The operator's console on our pile driver is a box 220 mm wide, 205 mm deep and 325 mm long outside. Our press brake cannot fold two sides that deep towards each other, so the box is made in two halves that meet along the middle of its back. You have the front half; the other is in hand.

It must meet the second half flush, 110 mm from the front face. End plates 12.7 mm thick close the box inside the shell, and their corners have a 4 mm radius. The lid lies on the free edge, 205 mm from the back.

A sheet-metal sun shade hangs on the front face by two M6 screws, 240 mm apart, centred on the length and 180 mm from the back. It will be taken off and refitted often. Weather and knocks are normal. Sixty a year.

With the box already split, this half becomes an L with a single fold: one leg 205 for the front face, one 110 for half the back, both 325 long. The brake can make it without the work striking the tool.

I use S235 sheet, 3.42 thick. It welds cleanly to the end plates and the other half, and it shrugs off knocks without ribs. The inside bend radius is 4, the same as the end plates' corners, so there is no gap to fill with weld.

The shade's screws need a real thread. Tapped into this sheet, an M6 would have little more than three turns and would strip after a few refits. Two 8.7 holes take M6 press nuts instead, at 42.5 and 282.5 along the length and 180 from the back. The holes are drilled, as a press nut grips best in a clean, round hole.

The part in CadQuery (millimetres):

```python
"""Console front. X is measured from the seam with the other half, so the front face lies at X = -110; Y from the back, Z along the length."""

import cadquery as cq

T3 = 3.42
BEND_R = 4  # inside radius of sheet to T3
SIDES = (-1, 1)
CONSOLE = (220, 205, 325)
CLINCH_HOLE = 8.7
SUN_HOOD_Z = 180
SUN_HOOD_SCREWS = 240

w, d, length = CONSOLE
back = BEND_R + T3

shell = (
    cq.Workplane("XY")
    .moveTo(-w / 2, d)
    .lineTo(-w / 2, back)
    .tangentArcPoint((-w / 2 + back, 0), relative=False)
    .lineTo(0, 0)
    .lineTo(0, T3)
    .lineTo(-w / 2 + back, T3)
    .tangentArcPoint((-w / 2 + T3, back), relative=False)
    .lineTo(-w / 2 + T3, d)
    .close()
    .extrude(length)
)

holes = (
    cq.Workplane("YZ", origin=(-w / 2, 0, 0))
    .pushPoints([(SUN_HOOD_Z, (length + side * SUN_HOOD_SCREWS) / 2) for side in SIDES])
    .circle(CLINCH_HOLE / 2)
    .extrude(T3)
)

result = shell.cut(holes)
```
